On top of a 400 V servo motor, the power receptacle needs a sealed box beneath it, where the leads are joined. We build 6,000 a year.

Datum: the flat top of the frame, under the receptacle's centre. A 1 mm gasket, squeezed to 0.8 mm, lies under the box and another under the receptacle. The receptacle has a 35 mm square flange and a 22 mm barrel; its solder cups end 11 mm below the flange. Four M3 screws on a 27 mm square pass through flange and box into the frame.

Inside, three phase leads come up 8 mm behind the centre, and an earth screw 8 mm to one side stands 5.4 mm high. The leads need a slack turn. The frame ends 21 mm behind the centre, and the box may be 32 mm high. It is painted, will be touched, and needs its own earth connection. Coolant splashes it.

Painted and standing on rubber, this box cannot count on its screws for earth. So it gets a boss of its own under the roof, with a blind M3 thread and a face kept free of paint.

It is an A380 die casting, open at the foot, with the four screw holes cored. Only the earth thread is cut afterwards. The box is 40.5 mm square, which stays just inside the frame's end, and its front wall flows out into a 2.5 mm foot.

The height is 21.5 mm. That puts the solder cups about 12 mm above the frame and leaves some 6.7 mm over the earth screw for the leads' slack turn. The room is cross-shaped: the four corners stay solid round the screw holes, and the arms reach out to 2.7 mm walls. A 23 mm hole in the roof passes the receptacle's barrel. All walls are drafted for the die.

CAD program (build123d, mm):

```python
"""Connector box. Its foot is z = 0, 0.8 mm above the frame's top; x = y = 0 is the receptacle's centre, and +x points to the front."""

from functools import cache
from math import radians, tan
from build123d import *

PITCH = {2.5: 0.45, 3: 0.5, 4: 0.7, 5: 0.8, 6: 1.0, 8: 1.25}
CLEAR = {2.5: 2.9, 3: 3.4, 4: 4.5, 6: 6.6, 8: 9.0}
DRAFT, CORE_DRAFT = 1.5, 3
POWER_SHELL = (28.6, 35, 27, 24, 22)  # shell 18, 1 1/8-18 UNEF
BOX_W = 40.5
BOX_H = 21.5
BOX_CORNER = 2
BOX_DRAFT = 1.2
BOX_STEP = 2.5
BOX_STEP_H = 7.5
BOX_BLEND = 3
BOND_AT, BOND_Z, BOND_BOSS_D, BOND_THREAD = (13.8, 5.5), 13, 5.8, 5.6  # the box's own earth screw, under its roof
BOX_WALL = 2.7
BOX_BOSS = 9.8
BOX_HOLE_D = 23


def lean(depth, angle=DRAFT):
    """How far a drafted wall moves over its depth."""
    return depth * tan(radians(angle))


def outline(points, plane=Plane.XY):
    """A closed polygon; a third number rounds that corner."""
    with BuildSketch(plane) as sketch:
        Polygon(*[p[:2] for p in points], align=None)
        for x, y, radius in (p for p in points if len(p) == 3):
            fillet(sketch.vertices().sort_by_distance((x, y, 0))[0], radius)
    return sketch.sketch


def section(points):
    """Half a section of a round piece, as (radius, z)."""
    return outline(points, Plane.XZ)


def drill_depth(size, thread):
    return thread + 2 * PITCH[size]


def tapped(size, depth):
    """A blind tapped hole, down from z = 0, with its tap drill's run-on and point."""
    core, floor = (size - PITCH[size]) / 2, -drill_depth(size, depth)
    with BuildPart() as hole:
        revolve(section([(0, 0), (0, floor - 0.6 * core), (core, floor), (core, -depth), (size / 2, -depth), (size / 2, 0)]))
    return hole.part


def box_room():
    inside = BOX_W - 2 * BOX_WALL
    with BuildPart() as room:
        with BuildSketch() as cross:
            Rectangle(inside, 2 * BOX_BOSS)
            Rectangle(2 * BOX_BOSS, inside)
            fillet([v for v in cross.vertices() if Vector(v).length < inside / 2], 3)
            fillet([v for v in cross.vertices() if Vector(v).length > inside / 2 + 1], 2)
        extrude(amount=BOX_H - BOX_WALL, taper=2.3)
        fillet(room.edges().group_by(Axis.Z)[-1], 0.8)
        with BuildSketch(Plane.XY.offset(BOND_Z)), Locations(BOND_AT):  # the earth screw's boss, in one corner
            with Locations((BOND_BOSS_D / 2, BOND_BOSS_D / 2)):
                RectangleRounded(2 * BOND_BOSS_D, 2 * BOND_BOSS_D, BOND_BOSS_D / 2)
        extrude(amount=BOX_H - BOND_Z, taper=-CORE_DRAFT - 1, mode=Mode.SUBTRACT)
    return room.part


@cache
def connector_box_casting():
    """Its front wall flows out into a foot."""
    wall = lambda z: BOX_W / 2 - lean(z, BOX_DRAFT)
    low, high = BOX_STEP_H - BOX_STEP / 2, BOX_STEP_H + BOX_STEP / 2
    with BuildPart() as box:
        extrude(section([(-wall(0), 0), (wall(0) + BOX_STEP, 0), (wall(low) + BOX_STEP, low, BOX_BLEND), (wall(high), high, BOX_BLEND),
                         (wall(BOX_H), BOX_H), (-wall(BOX_H), BOX_H)]), amount=BOX_W, both=True)
        extrude(outline([(-wall(0), 0), (wall(0), 0), (wall(BOX_H), BOX_H), (-wall(BOX_H), BOX_H)], Plane.YZ), amount=BOX_W, both=True, mode=Mode.INTERSECT)
        fillet([edge for edge in box.edges() if edge.bounding_box().size.Z > 0.1], BOX_CORNER)
        fillet(box.edges().group_by(Axis.Z)[-1], 0.8)
        add(box_room(), mode=Mode.SUBTRACT)
        revolve(section([(0, BOX_H - BOX_WALL), (BOX_HOLE_D / 2 + lean(BOX_WALL, 6), BOX_H - BOX_WALL), (BOX_HOLE_D / 2, BOX_H), (0, BOX_H)]), mode=Mode.SUBTRACT)
        with GridLocations(POWER_SHELL[2], POWER_SHELL[2], 2, 2):  # cored screw holes
            Cone(CLEAR[3] / 2 + lean(BOX_H, 2.1), CLEAR[3] / 2, BOX_H, align=(Align.CENTER, Align.CENTER, Align.MIN), mode=Mode.SUBTRACT)
    return box.part


with BuildPart() as box:
    add(connector_box_casting())
    with Locations(Location((*BOND_AT, BOND_Z), (180, 0, 0))):
        add(tapped(3, BOND_THREAD), mode=Mode.SUBTRACT)

result = box.part
```
